Moving body of a linear stage, 115 square. Datum: stage centre at the base's underside, x along travel, mm.
- Moving rails: tops z 19, backs y ±26.5; five M4 each, pitch 25, y ±30. Preload about 300 N.
- Table: underside z 41, M4 at (±53, ±53).
- Fixed cover passing through: 95 wide, z 39 to 40.2, lips down to 35.2.
- Magnet track: top z 29.3.
- Coil bar: top z 30, rear y 24.5; M3 at x 0 and ±50, y 20.5; leads at x 16.5, z 25.5.
- Read head 42 x 8 x 11.5: top z 33, y -54 to -46; M2 at x ±18, z 30.5.
- Limit board 34 x 16: underside z 21.5; M2 at x ±13.5, y 49.
- Rear D-subs, z 27.5: 9-pin x 21, 15-pin x -17.
- Base walls: z 21 front, 17 rear.

Loads: 98 N down, 88 N thrust, 6 W heat. Cables need clipping and an earth point. 300 yearly.

The preload pushes the two moving rails towards each other, and this body must hold them apart. Between the magnet track and the cover there is room for a bridge 8 mm thick, from z 30 to 38. Apart from screw holes, I keep it whole except for one cable lane, 12.5 mm wide. I estimate it gives 17 µm at 300 N, to be tested.

The cover needs a slot, so the table rests only on four corner pads. Between the pads the cheeks stop 0.7 mm lower. Grooves at z 34.5 clear the cover's lips by 0.7 mm.

I mill it from 6061-T6, which also spreads the coils' heat. Rail seats, shoulders and the coil bar's seat are cut in one set-up. The read head bears on its pocket's roof, so its height needs no shims.

A trough inside the rear wall takes the limit board, plugs and spare wire. Its corners have a 3.5 mm radius for the cutter. The skirts clear the base walls by 1 mm.

The model, in build123d:

```python
"""Saddle."""

from collections import namedtuple
from build123d import *

WIDTH = 115
HEIGHT = 50
SIDE = WIDTH / 2
WALL_Y = 44.5
FRONT_WALL_Z = 21
SEAT_Z = 11
GUIDE_W = 18
RAIL_H = 8
RAIL_PITCH = 25
RAIL_HOLE = 5.5
MOVING_RAIL_L = WIDTH
GUIDE_Y = WALL_Y - GUIDE_W / 2
RAIL_TOP = SEAT_Z + RAIL_H
BAR_SCREW_Y = 20.5
BAR_SCREW_PITCH = 50
LEAD_X, LEAD_Z, LEAD_HOLE_D = 16.5, 25.5, 7
TABLE_T, TABLE_R, TABLE_SCREW, TABLE_EDGE = 9, 4.5, 53, 0.4
SADDLE_TOP = HEIGHT - TABLE_T
SADDLE_FRONT_R, FRONT_SKIRT_Z, REAR_SKIRT_Z, PAD_X, CHEEK_Z = 2, 22, 18, 47.5, 40.3
CHEEK_Y, GROOVE_Y, GROOVE_Z, BRIDGE_Z = 48.5, 42, 34.5, 38
TUNNEL_Y, TUNNEL_Z, SHOULDER_Z, REAR_SKIRT_Y, REAR_RELIEF_Z = 24.5, 30, 15, 45.5, 20
SHOULDER_Y = WALL_Y - GUIDE_W  # the moving rails' backs bear here
LANE_X, LANE_Z, SHELF_Z, TROUGH_Y, TROUGH_Z, POCKET_R = (-44.5, -32), 33, 28, (35, 53), 21.5, 3.5
WIRE_POCKETS = {  # x from, x to, y from, y to, floor; only the lane crosses the bridge, which bears the guides' preload
    "encoder cable lane": (*LANE_X, -36, GROOVE_Y, LANE_Z),
    "front well": (*LANE_X, -CHEEK_Y, -26, 27),
    "earth shelf": (38, 54, TROUGH_Y[0], 44, SHELF_Z),
    "plug trough": (-47, 47, *TROUGH_Y, TROUGH_Z),
}
HEAD_SCREW_X, LOCK_HOLE_X, SIDE_HOLE_Z = 18, 45.5, 30.5
HEAD_H = 11.5
HEAD_Y = -54
HEAD_GAP = 0.8
SCALE_T = 0.2
SCALE_Z = FRONT_WALL_Z - 0.5
HEAD_Z = SCALE_Z + SCALE_T + HEAD_GAP
HEAD_POCKET = (-39, 25, HEAD_Y, -41, HEAD_Z + HEAD_H)  # its roof sets the head's gap
BOARD_SCREW_X = 13.5
SENSOR_Y = 49
PLUG_Z = 27.5
PLUG_CUTOUT_H = 11.2
PLUG_CUTOUT_R = 2.6
POST_THREAD = 2.845
Plug = namedtuple("Plug", "pins x posts shell cutout")
MOTOR_PLUG, FEEDBACK_PLUG = Plug(9, 21, 25, 16.9, 19.8), Plug(15, -17, 33.3, 25.2, 28.1)
CLIP_ARM = 5
CLIPS = [(-41, -10, LANE_Z, 0), (-41, 18, LANE_Z, 0), (-35, 45, TROUGH_Z, 90), (35, 45, TROUGH_Z, 90)]  # x, y, z, angle
EARTH_AT = (50, 39.5, SHELF_Z)
UP = (0, 0, 1)
DOWN = (0, 0, -1)
FRONT = (0, -1, 0)
REAR = (0, 1, 0)
ABOVE, BELOW = (Align.CENTER, Align.CENTER, Align.MIN), (Align.CENTER, Align.CENTER, Align.MAX)


def both(value):
    return [-value, value]


def row(count, pitch, middle=0):
    return [middle + (i - (count - 1) / 2) * pitch for i in range(count)]


def grid(xs, ys, z):
    return [(x, y, z) for y in ys for x in xs]


def rail_holes(length):
    return row(round(length / RAIL_PITCH), RAIL_PITCH)


Holes = namedtuple("Holes", "at d depth tap bore sink out", defaults=(None, None, 0, UP))
PAD_TAPS = Holes(grid(both(TABLE_SCREW), both(TABLE_SCREW), SADDLE_TOP), 3.3, 10, tap=(4, 8))
SADDLE_HOLES = Holes(grid(rail_holes(MOVING_RAIL_L), both(GUIDE_Y - RAIL_HOLE), BRIDGE_Z), 4.5, BRIDGE_Z - RAIL_TOP, bore=(7.5, 15.2))
BAR_HOLES = Holes(grid(row(3, BAR_SCREW_PITCH), [BAR_SCREW_Y], BRIDGE_Z), 3.4, BRIDGE_Z - TUNNEL_Z, bore=(6, 4.5))
LEAD_PASSAGE = Holes([(LEAD_X, TROUGH_Y[0], LEAD_Z)], LEAD_HOLE_D, TROUGH_Y[0] - TUNNEL_Y, out=REAR)
CLIP_PLACES = [Pos(x, y, z) * Rot(Z=angle) for x, y, z, angle in CLIPS]
CLIP_FEET = [tuple((p * Pos(X=CLIP_ARM)).position) for p in CLIP_PLACES]
LANE_TAPS = Holes(CLIP_FEET[:2], 1.6, 4.6, tap=(2, 3.8))
EARTH_TAP = Holes([EARTH_AT], 2.5, 6.5, tap=(3, 5.7))
TROUGH_TAPS = Holes(grid(both(BOARD_SCREW_X), [SENSOR_Y], REAR_SKIRT_Z) + [(x, y, REAR_SKIRT_Z) for x, y, _ in CLIP_FEET[2:]],
                    1.6, 5, tap=(2, 4.3), out=DOWN)
HEAD_HOLES = Holes(grid(both(HEAD_SCREW_X), [-SIDE], SIDE_HOLE_Z), 2.4, SIDE + HEAD_Y, bore=(4.2, 2.4), out=FRONT)
LOCK_TAPS = Holes(grid(both(LOCK_HOLE_X), [-SIDE], SIDE_HOLE_Z), 2.05, 6.5, tap=(2.5, 5), sink=2.9, out=FRONT)  # for a shipping bracket
POST_TAPS = Holes(grid([x for p in (MOTOR_PLUG, FEEDBACK_PLUG) for x in row(2, p.posts, p.x)], [SIDE], PLUG_Z),
                  2.25, 7, tap=(POST_THREAD, 5.8), out=REAR)


def drill(*patterns):
    """Cuts hole patterns in the part that is being built."""
    for holes in patterns:
        with Locations(*[Plane(at, z_dir=holes.out).location for at in holes.at]):
            for d, depth in filter(None, [(holes.d, holes.depth), holes.tap, holes.bore]):
                Cylinder(d / 2, depth, align=BELOW, mode=Mode.SUBTRACT)
            if holes.sink:
                Cone(0, holes.sink / 2, holes.sink / 2, align=BELOW, mode=Mode.SUBTRACT)


def steps(ys, zs):
    """The corners of a stepped line: one height between each two neighbouring ys."""
    return [(y, z) for a, b, z in zip(ys, ys[1:], zs) for y in (a, b)]


def pocket_floor(x0, x1, y0, y1, z, radius=POCKET_R):
    with BuildSketch(Plane.XY.offset(z)) as floor:
        with Locations(((x0 + x1) / 2, (y0 + y1) / 2)):
            RectangleRounded(x1 - x0, y1 - y0, radius)
    return floor.sketch


def saddle_outline():
    with BuildSketch() as outline:
        Rectangle(WIDTH, WIDTH)
        fillet(outline.vertices().group_by(Axis.Y)[0], SADDLE_FRONT_R)
        fillet(outline.vertices().group_by(Axis.Y)[-1], TABLE_R)
    return outline.sketch


def plug_cutouts():
    with BuildSketch(Plane.XZ.offset(-SIDE)) as cutouts:
        for plug in (MOTOR_PLUG, FEEDBACK_PLUG):
            with Locations((plug.x, PLUG_Z)):
                RectangleRounded(plug.cutout, PLUG_CUTOUT_H, PLUG_CUTOUT_R)
    return cutouts.sketch


with BuildPart() as saddle:
    with BuildSketch(Plane.YZ) as section:
        Polygon(*steps([-SIDE, -GUIDE_Y, -SHOULDER_Y, -TUNNEL_Y, TUNNEL_Y, SHOULDER_Y, GUIDE_Y, REAR_SKIRT_Y, SIDE],
                       [FRONT_SKIRT_Z, RAIL_TOP, SHOULDER_Z, TUNNEL_Z, SHOULDER_Z, RAIL_TOP, REAR_RELIEF_Z, REAR_SKIRT_Z]),
                *steps([SIDE, CHEEK_Y, GROOVE_Y, -GROOVE_Y, -CHEEK_Y, -SIDE],
                       [SADDLE_TOP, GROOVE_Z, BRIDGE_Z, GROOVE_Z, SADDLE_TOP]), align=None)
        chamfer(section.vertices().group_by(Axis.Y)[-1].filter_by(lambda v: abs(v.X) > TABLE_SCREW), TABLE_EDGE)
    extrude(amount=SIDE, both=True)
    extrude(saddle_outline(), HEIGHT, mode=Mode.INTERSECT)
    with Locations((0, 0, CHEEK_Z)):  # leaves four pads for the table
        Box(2 * PAD_X, WIDTH, TABLE_T, align=ABOVE, mode=Mode.SUBTRACT)
    for pocket in WIRE_POCKETS.values():
        extrude(pocket_floor(*pocket), HEIGHT, mode=Mode.SUBTRACT)
    extrude(pocket_floor(*HEAD_POCKET), -HEIGHT, mode=Mode.SUBTRACT)
    extrude(plug_cutouts(), SIDE - TROUGH_Y[1], mode=Mode.SUBTRACT)
    drill(PAD_TAPS, SADDLE_HOLES, BAR_HOLES, LEAD_PASSAGE, LANE_TAPS, EARTH_TAP)
    drill(TROUGH_TAPS, HEAD_HOLES, LOCK_TAPS, POST_TAPS)

result = saddle.part
```
